Closing the fan end of a small IP55 motor, this part carries the shaft's rear bearing, a seal and the fan cowl. From its joint face with the motor frame, which has a 94 mm H7 bore and four M4 threads on a 114 mm circle at 45 degrees to the cowl's sides, a 6202 bearing (35 mm across) reaches from 6 mm inside to 5 mm outside, a spring washer takes the next 2 mm and pushes with 65 N, a 26 mm seal the next 7 mm, and the fan starts at 17 mm; the cowl's four slightly curved sides lie 64.5 mm from the axis, with M3 screws 11 mm outside the joint. The bearing sees about 250 N radially when the machine jams, and 20,000 are wanted a year.

The bearing must run true to the frame, so the spigot, bearing seat and seal seat are turned in one chucking. Most of the rest can stay as cast, which suits a die casting in A380.

The plate is 4 mm thick and follows the frame's round end with its four screw bosses. A 43 mm hub stands out on both sides, with at least 3.6 mm round the 35 mm bearing. The bore runs 2 mm past the bearing, for the spring washer; the bearing slides in it, so the shaft can grow with heat.

Behind it comes the 26 mm seal seat. It ends at a lip with a 23 mm hole, which stops the seal from being pushed through. The hub ends 15.2 mm from the joint, 1.8 mm short of the fan.

Four posts rise from the plate's edge to 64.4 mm from the axis, just inside the cowl, and take its M3 screws. They are 9 mm wide and drafted along the pull.

CAD program (FreeCAD, mm):

```python
"""Rear shield. Z runs along the shaft toward the fan; the joint face with the motor frame lies at z = 155."""

import math
import FreeCAD as App
import Part
from FreeCAD import Vector

STOCK = 0.5
EDGE = 0.5
SLIP = 0.03
CLEAR = {3: 3.4, 4: 4.5, 6: 6.6, 8: 9}  # ISO 273
REAR_SEAL = (15, 26, 7)
REAR_BEARING = (15, 35, 11)
WAVE_WASHER = (27.5, 34.5, 2)
RING_R = 57
TUBE_R = 53
FRAME_END = 155
KNOB_CIRCLE, KNOB_R, KNOB_FLANK = 57, 5, 48
FIN_TOP = 64
COWL_GAP = 0.5
COWL_SCREW_Z = 166
COWL_IN = FIN_TOP + COWL_GAP
REGISTER_L = 3
SHIELD_D, SHIELD_T, SHIELD_HUB, REAR_Z = 94, 4, 43, 149
POST_T, POST_W, POST_TOP = 7, 9, 64.4
REAR_SEAT_Z = REAR_Z + REAR_BEARING[2] + WAVE_WASHER[2]
HUB_Z, SEAL_STOP, SHIELD_HOLE = REAR_Z - 2, REAR_SEAT_Z + REAR_SEAL[2], 23
SHIELD_END = SEAL_STOP + 1.2
SHIELD_SPIGOT = [(SHIELD_D - 2 * EDGE, FRAME_END - REGISTER_L),
                 (SHIELD_D - SLIP, FRAME_END - REGISTER_L + EDGE),
                 (SHIELD_D - SLIP, FRAME_END)]
Z_AXIS = Vector(0, 0, 1)


def around(shape, start=0):
    """Four copies of a shape about Z."""
    return [shape.rotated(Vector(0, 0, 0), Z_AXIS, start + 90 * k) for k in range(4)]


def turned(profile):
    """Revolves an outline of (diameter, z) about Z."""
    points = [Vector(d / 2, 0, z) for d, z in profile]
    return Part.Face(Part.makePolygon(points + points[:1])).revolve(Vector(0, 0, 0), Z_AXIS, 360)


def disc(d, z0, z1, angle=0):
    """Round boss or hole from z0 to z1; it narrows by the draft angle on the way."""
    height, base, way = abs(z1 - z0), Vector(0, 0, z0), Vector(0, 0, z1 - z0)
    if angle:
        return Part.makeCone(d / 2, d / 2 - height * math.tan(math.radians(angle)), height, base, way)
    return Part.makeCylinder(d / 2, height, base, way)


def rounded_rectangle(length, width, radius, z):
    x, y = length / 2, width / 2
    a, b = x - radius, y - radius

    def line(x0, y0, x1, y1):
        return Part.makeLine(Vector(x0, y0, z), Vector(x1, y1, z))

    def corner(cx, cy, start):
        return Part.makeCircle(radius, Vector(cx, cy, z), Z_AXIS, start, start + 90)

    return Part.Wire([line(-a, -y, a, -y), corner(a, -b, 270),
                      line(x, -b, x, b), corner(a, b, 0),
                      line(a, y, -a, y), corner(-a, b, 90),
                      line(-x, b, -x, -b), corner(-a, -b, 180)])


def block(length, width, radius, z0, z1, angle):
    """Pad or pocket with round corners from z0 to z1."""
    inset = abs(z1 - z0) * math.tan(math.radians(angle))
    return Part.makeLoft([rounded_rectangle(length, width, radius, z0),
                          rounded_rectangle(length - 2 * inset, width - 2 * inset, radius - inset, z1)], True, True)


def knob_outline(radius, z):
    """The outline of a screw boss, with its foot inside the tube."""
    flank = math.radians(KNOB_FLANK)
    apex = KNOB_CIRCLE + radius / math.sin(flank)
    foot = [Vector(apex - 14, side * 14 * math.tan(flank), z) for side in (-1, 1)]
    touch = [Vector(KNOB_CIRCLE + radius * math.sin(flank), side * radius * math.cos(flank), z) for side in (-1, 1)]
    return Part.Wire([Part.makeLine(foot[0], touch[0]),
                      Part.Arc(touch[0], Vector(KNOB_CIRCLE + radius, 0, z), touch[1]).toShape(),
                      Part.makeLine(touch[1], foot[1]),
                      Part.makeLine(foot[1], foot[0])])


def hub_edges(shape, z):
    """The circle round the hub on the level z."""
    return [e for e in shape.Edges
            if isinstance(e.Curve, Part.Circle)
            and abs(e.Curve.Radius - SHIELD_HUB / 2) < 1
            and abs(e.CenterOfMass.z - z) < 0.01]


def seat(d, mouth, floor):
    """A bored seat with a lead-in."""
    return [disc(d, mouth, floor), disc(d + 2 * EDGE, mouth, mouth + 1, 45)]


def spigot(outline):
    """The cut round a spigot that points to -Z, its end and the face round it."""
    (d, tip), foot = outline[0], outline[-1][1]
    return turned([(d - 20, tip - 2), (d - 20, tip), *outline, (3 * RING_R, foot), (3 * RING_R, tip - 2)])


def shield_casting():
    front, back, top = FRAME_END - STOCK, FRAME_END + SHIELD_T, SHIELD_END + 1

    # plate with the four screw bosses and the four cowl posts
    inset = (top - front) * math.tan(math.radians(1.5))
    knob = Part.makeLoft([knob_outline(KNOB_R, front), knob_outline(KNOB_R - inset, top)], True, True)
    post = block(2 * POST_T, POST_W, 2, front, top, 1.5).translated(Vector(COWL_IN + 2 * STOCK - POST_T, 0, 0))
    casting = disc(2 * TUBE_R, front, top, 1.5).multiFuse(around(knob, 45) + around(post)).removeSplitter()
    inside = 2 * (COWL_IN - POST_T)
    casting = casting.cut(block(inside, inside, 2, back, top, -3))

    # hub on the back
    casting = casting.fuse(disc(SHIELD_HUB, back, SHIELD_END, 2)).removeSplitter()
    casting = casting.makeFillet(3, hub_edges(casting, back) + hub_edges(casting, SHIELD_END))

    # register and hub on the front
    register = turned([(SHIELD_D + 2.5 * STOCK, FRAME_END), (SHIELD_D + 1.5 * STOCK, FRAME_END - REGISTER_L),
                       (SHIELD_D - 5, FRAME_END - REGISTER_L), (SHIELD_D - 6, FRAME_END)])
    casting = casting.multiFuse([register, disc(SHIELD_HUB, FRAME_END, HUB_Z, 3)]).removeSplitter()
    casting = casting.makeFillet(1.5, hub_edges(casting, front))

    # cored bore
    return casting.cut([disc(REAR_BEARING[1] - STOCK, HUB_Z, REAR_SEAT_Z - STOCK, 2),
                        disc(REAR_SEAL[1] - STOCK, REAR_SEAT_Z - 1, SEAL_STOP - STOCK, 3),
                        disc(SHIELD_HOLE, SEAL_STOP - 1, SHIELD_END, 5)])


shield = shield_casting()
shield = shield.cut(spigot(SHIELD_SPIGOT))
for tool in seat(REAR_BEARING[1], HUB_Z, REAR_SEAT_Z) + seat(REAR_SEAL[1], REAR_SEAT_Z, SEAL_STOP):
    shield = shield.cut(tool)
screw_hole = disc(CLEAR[4], FRAME_END, FRAME_END + SHIELD_T).translated(Vector(KNOB_CIRCLE, 0, 0))
shield = shield.cut(around(screw_hole, 45))

# flats and screw holes of the cowl posts
shield = shield.common(Part.makeBox(2 * POST_TOP, 2 * POST_TOP, SHIELD_END - HUB_Z + 4,
                                    Vector(-POST_TOP, -POST_TOP, HUB_Z - 2)))
cowl_hole = Part.makeCylinder(3 / 2, POST_T, Vector(COWL_IN - POST_T, 0, COWL_SCREW_Z), Vector(1, 0, 0))
shield = shield.cut(around(cowl_hole))

result = shield.removeSplitter()
Part.show(result)
```
